The cable drum at a robot's foot is two sheet-steel halves, 162 mm in outside radius, with their top edge 227 mm above the floor. I need something to draw the two together at the top. It must also close the opening at the rear, where the halves are cut away over a width of 134 mm, down to the casting's shoulder at 180 mm height. On that shoulder a cast lip of 160 mm radius, 118 mm wide, ends at 199 mm height.

Space is tight because the column turns directly above, with its underside at 229 mm. A stop block hangs from it and sweeps round the front and sides, its inner face 175.5 mm from the axis. At the front a strap covers the drum's seam up to 200 mm. At the rear a cast horn begins at 168 mm radius. The piece has to come off with hand tools while the column stays in place. It sees dust, spatter and no real load. One per robot, 1,200 a year.

An open hoop with one screw can do both jobs and comes off without lifting anything. It is 0.8 mm DC01 strip, laser-cut, its two ears bent on the brake, then rolled and powder-coated. The thin sheet fits between the drum and the rear horn: its outside radius is 162.65 mm, against 168.

The band runs from 204 to 228 mm in height. That covers the drum's edge, and leaves 1 mm under the column and 4 mm over the seam strap. But a plain strip of that height would leave 5 mm open above the cast lip, and a gap 8 mm wide and 24 mm high on each side of it. So the blank has a tongue at the middle of the rear, 150 mm long and 22 mm deep, which brings the lower edge there to 182 mm and laps 6 mm over each half of the drum. Of the gaps beside the lip, only the lowest 2 mm stay open, as clearance over the casting's shoulder. The lip's draft widens it to 161.3 mm radius at that height, still inside the band. The ends stay at 204 mm, so that an ear can pass over the lip when the band is drawn out past the horn. Its inside radius is 161.85 mm, 0.15 under the drum's, so it bears on both halves when closed.

The ears stand at the front, 40 mm apart, with 3.4 mm holes for one long M3 screw. They end 172.5 mm out. Their corners then reach a radius of 173.7 mm, which the stop block clears by almost 2 mm.

The model, in OpenSCAD:

```openscad
/* Drum band. The origin is on the drum's axis at half the band's height without its tongue, 216 mm above the floor; y points to the robot's front. */

$fn = 360;
eps = 0.01;

clearance_3 = 3.4;

drum_r = 162;

// The sizes of the band.
r = drum_r - 0.15;
sheet = 0.8;
bottom = 204;
top = 228;
gap = 20;
ear_to = 172.5;
screw_y = 168.5;
tongue = [150, 22];  // its length round the drum, and its depth

height = top - bottom;
length = tongue[0];
depth = tongue[1];
turn = length / r * 180 / PI;

function polar(r, angle) = r * [cos(angle), sin(angle)];

function arc(r, start, sweep, centre = [0, 0]) =
    let (steps = ceil($fn * abs(sweep) / 360))
    [for (i = [0 : steps]) centre + polar(r, start + sweep * i / steps)];

// The edge of a sheet that is rolled to the outer radius r from the angle start, and ends in an ear along y whose inner face is at ear_x.
module rolled_strip(r, sheet, start, ear_x, ear_to) {
    bend = acos((ear_x + 2 * sheet) / (r + sheet));
    centre = polar(r + sheet, bend);
    polygon(concat(
        arc(r, start, bend - start),
        arc(sheet, bend + 180, -bend, centre),
        [[ear_x + sheet, ear_to], [ear_x, ear_to]],
        arc(2 * sheet, 180, bend, centre),
        arc(r - sheet, bend, start - bend)
    ));
}

module band_profile() {
    for (side = [0, 1])
        mirror([side, 0])
            rolled_strip(r + sheet, sheet, -90, gap, ear_to);
}

module tongue_sector() {
    polygon([
        [0, 0],
        polar(2 * r, -90 - turn / 2),
        polar(2 * r, -90 + turn / 2)
    ]);
}

difference() {
    translate([0, 0, -height / 2 - depth])
        linear_extrude(height + depth)
            band_profile();

    // the tongue closes the rear, down to the casting's shoulder
    translate([0, 0, -height / 2 - depth - eps])
        linear_extrude(depth + eps)
            difference() {
                square(4 * r, center = true);
                tongue_sector();
            }

    translate([0, screw_y, 0])
        rotate([0, 90, 0])
            cylinder(d = clearance_3, h = 2 * drum_r, center = true);
}
```
